- Purpose: carry the swinging eyes of four aluminium ribs on a steel shaft, and hold those eyes in line before the shaft goes in.
- Two are used, pushed in from opposite sides until they meet in the middle plane (the datum).
- Shaft: 12 mm diameter, with a 0.5 mm chamfer on its end, pushed through blind.
- Rib eyes: bored 15.5 mm, together filling 9.5 mm to each side of the datum.
- The whole stack drops into a round-bottomed slot, 18 mm in radius and 12 mm to each side of the datum, centred on the shaft's line.
- Load: about 590 N across each bush. The ribs swing through up to 90°, and reach 300°/s only without load. No grease, because cloth is near.
- 80 a year.

Dry swinging between steel and aluminium suits acetal, turned from rod.

The barrel is 14.9 mm outside and 12.2 mm inside. 590 N on about 10 mm of bore gives 590 / (12 × 10) = 4.9 MPa, modest for acetal.

A 35 mm flange, 2 mm thick, does the locating. In the 36 mm slot it sits within 0.5 mm of the shaft's line. The bore opens with a 1.2 mm chamfer on the flange's side, so the shaft's end finds its way in even at that offset.

Overall length is 11.7 mm. That leaves 0.3 mm to the slot's wall, and the flange's inner face stands 9.7 mm from the middle, 0.2 mm clear of the outermost eye. The barrel's tip has 0.4 mm chamfers inside and out, to pass through the loose eyes. The flange's outer edge is bevelled by 1 mm for its way into the slot.

The model, in build123d:

```python
"""Rib bush. z = 0 is the flange's outer face; the barrel's tip, at z = -11.7, lies in the middle plane (the datum)."""

from build123d import *

BUSH_D, BUSH_BORE, BUSH_L, BUSH_FLANGE, BUSH_LEAD, BUSH_EDGE = 14.9, 12.2, 11.7, (35, 2), 1.2, 0.4  # two bushes line up the eyes, and their flanges seat in the slot


def turned(*outline):
    """A solid of revolution about z from its corners (diameter, z)."""
    with BuildPart() as part:
        with BuildSketch(Plane.XZ):
            Polygon(*[(d / 2, z) for d, z in outline], align=None)
        revolve(axis=Axis.Z)
    return part.part


flange, deep = BUSH_FLANGE

result = turned((BUSH_BORE + 2 * BUSH_LEAD, 0), (flange - 2, 0), (flange, -1), (flange, -deep), (BUSH_D, -deep), (BUSH_D, BUSH_EDGE - BUSH_L), (BUSH_D - 2 * BUSH_EDGE, -BUSH_L),
              (BUSH_BORE + 2 * BUSH_EDGE, -BUSH_L), (BUSH_BORE, BUSH_EDGE - BUSH_L), (BUSH_BORE, -BUSH_LEAD))
```
